A crossbar lifts three live blades of a 500 V switch together. On its glass-fibre rod, insulating spacers keep each blade's lug apart from the earthed steel links that raise the bar. Distances run along the rod from the lug's face.
- Rod: 12 mm in diameter; it carries the bending.
- Lug: live steel, with a round eye 25 mm across, bearing on one end of the spacer. It is riveted to a blade that runs hot at 400 A.
- Link: its face is at 39.5 mm. A washer, 20 mm outside, 13 mm inside and 2 mm thick, lies between spacer and link, and the link needs 0.2 mm of play.
- Insulation: 8 mm through air and 10 mm along surfaces at least.
- Assembly: slid on by hand.
- Volume: 12,000 a year.

Glass-filled polyester (BMC) insulates and, being a thermoset, doesn't soften against a hot lug. At 12,000 a year it pays to compression mould it.

The length follows from the stack: 39.5 - 2 - 0.2 = 37.3 mm. That also gives 37 mm of surface between live lug and earthed link, well over the 10 mm asked.

Two mould pins meet in the middle of the bore. Each needs draft, so the bore is 12.2 mm at the middle, where it guides the rod, and opens to 12.6 mm at the ends.

The outside tapers too, from 21.5 mm behind the collar to 18 mm at the link, so the part leaves the mould along its axis. The small end stays within the 20 mm washer and keeps a wall of 2.7 mm. At the other end a collar, 25 mm across and 4 mm long, bears on the full width of the lug's eye. The edges where the collar steps down are rounded to 1 mm.

CAD program (FreeCAD, mm):

```python
"""Sleeve."""

from math import radians, sin, tan
import FreeCAD as App
import Part
from FreeCAD import Vector

STEEL_T = 3
PLAY = 0.2
LINK_WASHER_T = 2
PITCH = 85
COLLAR_D = 25
COLLAR_L = 4
SLEEVE_D = 21.5
SLEEVE_END_D = 18
CORE_HOLE = 12.2
BORE_DRAFT = tan(radians(0.6))
COLLAR = [
    Vector(COLLAR_D / 2, 0, 0),
    Vector(COLLAR_D / 2 - 0.1, 0, COLLAR_L - 1),
    Vector(SLEEVE_D / 2, 0, COLLAR_L),
]
SLEEVE_L = PITCH / 2 - STEEL_T - LINK_WASHER_T - PLAY


def corner_arc(before, corner, after, radius):
    """Start, middle and end of the arc that rounds a corner."""
    a = (before - corner).normalize()
    b = (after - corner).normalize()
    half = a.getAngle(b) / 2
    reach = radius / tan(half)
    middle = corner + (a + b).normalize() * (radius / sin(half) - radius)
    return corner + a * reach, middle, corner + b * reach


mouth = CORE_HOLE / 2 + BORE_DRAFT * SLEEVE_L / 2
start = Vector(mouth, 0, 0)
end = Vector(SLEEVE_END_D / 2, 0, SLEEVE_L)
rim = corner_arc(COLLAR[0], COLLAR[1], COLLAR[2], 1)
root = corner_arc(COLLAR[1], COLLAR[2], end, 1)

section = Part.Wire([
    Part.makePolygon([start, COLLAR[0], rim[0]]),
    Part.Arc(*rim).toShape(),
    Part.makeLine(rim[2], root[0]),
    Part.Arc(*root).toShape(),
    Part.makePolygon([
        root[2],
        end,
        Vector(mouth, 0, SLEEVE_L),
        Vector(CORE_HOLE / 2, 0, SLEEVE_L / 2),
        start,
    ]),
])
sleeve = Part.Face(section).revolve(Vector(0, 0, 0), Vector(0, 0, 1), 360)

result = sleeve
Part.show(result)
```
